Job: an upright web that ties two crossbeams together inside a transporter's welded frame and stiffens the floor plate under it.

Interfaces in mm, with y from the middle of the bay and z from the ground:
- crossbeam faces at y = ±230
- floor plate, top at z = 77
- removable deck sheets, underside at z = 410
- a 10 mm hydraulic hose that crosses the web at y = -130, z = 260, in a bought rubber grommet made for a 20 mm hole in a 20 mm wall. Only two of the four bays have the hose.

The web takes its share of the frame's shear, 12 kN upright. The bay is dry but dusty. Quantity: 48 a year.

A flat plate does this job: S355, laser cut, 460 mm long and 313 mm high, welded to both crossbeams and to the floor plate. It ends at z = 390, 20 mm below the deck sheets, so the sheets never rest on it.

Shear is small. At the hose hole 293 x 20 mm of section remain, and 12 kN there gives 2 MPa. The grommet decides the thickness instead: its groove fits a 20 mm wall.

The single 20 mm hole is cut with the outline. All four webs get it, although two stay unused. That keeps one drawing and one cutting file, and the welder has no second version to mix up. Paint goes on after welding.

The model, in build123d:

```python
"""Lift spine, drawn lying flat: x is the brief's y, y is the height above the ground, and z runs through the thickness."""

from build123d import *

DECK = 415
FLOOR = 65
PLATE_T = 20
BELLY_T = 12
COVER_T = 5
FRAME_TOP = DECK - COVER_T
WEB_TOP = FRAME_TOP - PLATE_T
BELLY_TOP = FLOOR + BELLY_T
BAY_HALF = 230
HOSE_Z, HOSE_HOLE = 260, 20
ACCUMULATOR_AT = (640, -130)
UNDER = (Align.CENTER, Align.CENTER, Align.MAX)
CUT = Mode.SUBTRACT


def outline(points, plane=Plane.XZ):
    """A closed polygon; on XZ it is the half section (r, z) of a round piece. A third number rounds that corner."""
    with BuildSketch(plane) as sketch:
        with BuildLine():
            Polyline(*[p[:2] for p in points], close=True)
        make_face()
        for x, y, radius in [p for p in points if len(p) == 3]:
            fillet(sketch.vertices().sort_by_distance((x, y, 0))[0], radius)
    return sketch.sketch


def rectangle(x0, x1, y0, y1, z=0):
    return outline([(x0, y0), (x1, y0), (x1, y1), (x0, y1)], Plane.XY.offset(z))


def holes(places, d, depth):
    """Holes that go down from each place."""
    with Locations(*places):
        Cylinder(d / 2, depth, align=UNDER, mode=CUT)


half = BAY_HALF
lanes = [ACCUMULATOR_AT[1]]
z = HOSE_Z
d = HOSE_HOLE

with BuildPart() as web:
    extrude(rectangle(-half, half, BELLY_TOP, WEB_TOP), PLATE_T)
    if lanes:
        holes([Pos(y, z, PLATE_T) for y in lanes], d, PLATE_T)

result = web.part
```
